This is the joint between a router's column and the beam on top of it; the depot must be able to take it apart and get it back square. Datum: the column plate's inner face and the beam's centreline, with distances outward positive. The column plate is 20 mm thick and 138 mm wide at the top, with two 10 mm ribs on its outside, 60 mm either side of the centreline. The beam is 150 mm wide. It has M12 threads at -14 and +117 mm, each 38 mm either side of the centreline, and 8 mm dowel holes on the centreline at the same two distances. A 56 mm cable way passes at +67 mm. A cover needs an M5 thread at front and rear, 10 mm out. Loads are 1.27 kN along the beam, 262 mm up, and a 4.3 kN lift 265 mm in front of the centreline. Two per machine, 600 a year.

Squareness comes from machining after the weld has pulled, so the flange is laser-cut from S235 with stock on top. It is milled, drilled and reamed once the column is welded. The finished plate is 20 mm thick, 173 mm along the beam and 138 mm deep, as wide as the column plate it stands on.

It reaches both ways over the column plate, which puts the bolt rows 131 mm apart. The sideways load then adds 1.3 kN to a bolt, and the lift 4300/4 + 4300 x 265/(2 x 76) = 8.6 kN, well within M12. The outer bolts lie between the ribs, so the overhang is held close to where it is pulled.

The dowel holes are 14 mm deep and blind, so pins can't drop through. The bolt holes are 13.5 mm, and only the pins locate. The cover's M5 threads go into the front and rear edges.

The part in CadQuery (millimetres):

```python
"""Column flange."""

import cadquery as cq

LEFT, RIGHT = SIDES = (-1, 1)
PITCH = {3: 0.5, 4: 0.7, 5: 0.8, 6: 1.0, 8: 1.25, 12: 1.75, 16: 2.0}
CLEAR = {3: 3.4, 4: 4.5, 5: 5.5, 6: 6.6, 8: 9.0, 12: 13.5}
WEB_T = 20
WEB_TOP = 419
FLANGE_T = 20
BEAM_SEAT = 1
COVER_TOP = WEB_TOP + FLANGE_T - BEAM_SEAT - 1
KNEE, CHIN, HEM = 175, 30, -7
COLUMN_FRONT = [(-198, HEM), (-218, CHIN), (-218, KNEE), (-26, WEB_TOP), (-26, COVER_TOP)]
COLUMN_REAR = [(132, HEM), (152, CHIN), (152, KNEE), (112, WEB_TOP), (112, COVER_TOP)]
FLANGE_U, FLANGE_BOLTS, FLANGE_DOWELS, FLANGE_CABLES = (-29, 144), [(u, v) for u in (-14, 117) for v in (-38, 38)], [(-14, 0), (117, 0)], (67, 0)
FLANGE_D = COLUMN_REAR[-1][0] - COLUMN_FRONT[-1][0]
BUNDLE_HOLE = 56
DOWEL_D = 8
DOWEL_SEAT = 14


def tap_blind(body, plane, m, depth):
    """A thread of that depth, in a core hole that runs three pitches further."""
    return (
        body.copyWorkplane(cq.Workplane(plane))
        .pushPoints([(0, 0)])
        .hole(m, depth)
        .pushPoints([(0, 0)])
        .hole(core_drill(m), depth + 3 * PITCH[m])
    )


def core_drill(m):
    return round(m - PITCH[m], 1)


def flange_plate(depth, t):
    return (
        cq.Workplane("XY")
        .center(sum(FLANGE_U) / 2, 0)
        .rect(FLANGE_U[1] - FLANGE_U[0], depth)
        .extrude(t)
        .edges("|Z")
        .fillet(2)
        .faces(">Z")
        .workplane(origin=(0, 0, t))
        .pushPoints([FLANGE_CABLES])
        .hole(BUNDLE_HOLE)
    )


part = (
    flange_plate(FLANGE_D, FLANGE_T)
    .pushPoints(FLANGE_BOLTS)
    .hole(CLEAR[12])
    .pushPoints(FLANGE_DOWELS)
    .hole(DOWEL_D, DOWEL_SEAT)
)
for out in SIDES:
    side = cq.Plane(origin=(WEB_T / 2, out * FLANGE_D / 2, FLANGE_T / 2), xDir=(1, 0, 0), normal=(0, out, 0))
    part = tap_blind(part, side, 5, 11)

result = part
```
